A toothed belt is tightened by shifting its idler on a sliding plate. The fitter needs something to push this plate with a common spanner, through a small hatch, and to hold it while he locks the plate's own screws. The product has two such drives: 40 pieces a year.

The fixed wall offers one M4 thread, which must carry and clamp your part. The plate is 8 mm thick and lies against the same wall. It has an ear whose face is 9 mm from this thread's axis at mid-travel, square to the direction of push. The plate's long edge runs along that direction, 12.5 mm from the axis, and must not be touched.

Needed travel: 5 mm. The belt pulls back with 70 N in each of two strands.

A round disc on an off-centre hole does this with one piece. Half a turn moves the face by twice the offset, so 5 mm of travel asks for 2.5 mm.

The ear is 9 mm away at mid-travel, which makes the disc 18 mm across. It then reaches at most 11.5 mm from the screw and clears the plate's long edge by 1 mm. The disc is 8 mm thick, like the plate, so it bears on the ear's full height.

The torque is small. The belt asks for 140 N x 2.5 mm = 0.35 N m at worst, and friction at the ear and the screw, with a coefficient of 0.2, for about 140 N x 0.2 x 11 mm = 0.31 N m more. For 0.7 N m aluminium will do. A hexagon of 13 mm across flats and 5 mm high takes the spanner. Beside the 4.5 mm hole it keeps at least 1.75 mm of wall.

It is milled from flat bar, then faced to height in soft jaws, tumbled and anodised.

The model, in CadQuery:

```python
"""Tension eccentric, as it sits at mid-travel.

The origin is the idler's axis on the wall's face, x runs along the push, and the part stands off the wall toward -z. The thread's axis is at CAM_PIVOT.
"""

import cadquery as cq

CLEAR = {3: 3.4, 4: 4.5, 5: 5.5, 6: 6.6, 8: 9}
TENSIONER_T = 8
TAKE_UP = 5
CAM_X = 8
CAM_Y = -22
CAM_D = 18
CAM_FLATS = 13
CAM_HEX_H = 5
CAM_PIVOT = (CAM_X, CAM_Y - TAKE_UP / 2)


disc = cq.Workplane("XY").center(CAM_X, CAM_Y).circle(CAM_D / 2).extrude(-TENSIONER_T)
hexagon = (
    cq.Workplane("XY", origin=(CAM_X, CAM_Y, -TENSIONER_T))
    .polygon(6, CAM_FLATS, circumscribed=True)
    .extrude(-CAM_HEX_H)
    .rotate((CAM_X, CAM_Y, 0), (CAM_X, CAM_Y, 1), 30)
)
hole = (
    cq.Workplane("XY")
    .center(*CAM_PIVOT)
    .circle(CLEAR[4] / 2)
    .extrude(-(TENSIONER_T + CAM_HEX_H))
)
cam = disc.union(hexagon).cut(hole)

result = cam
```
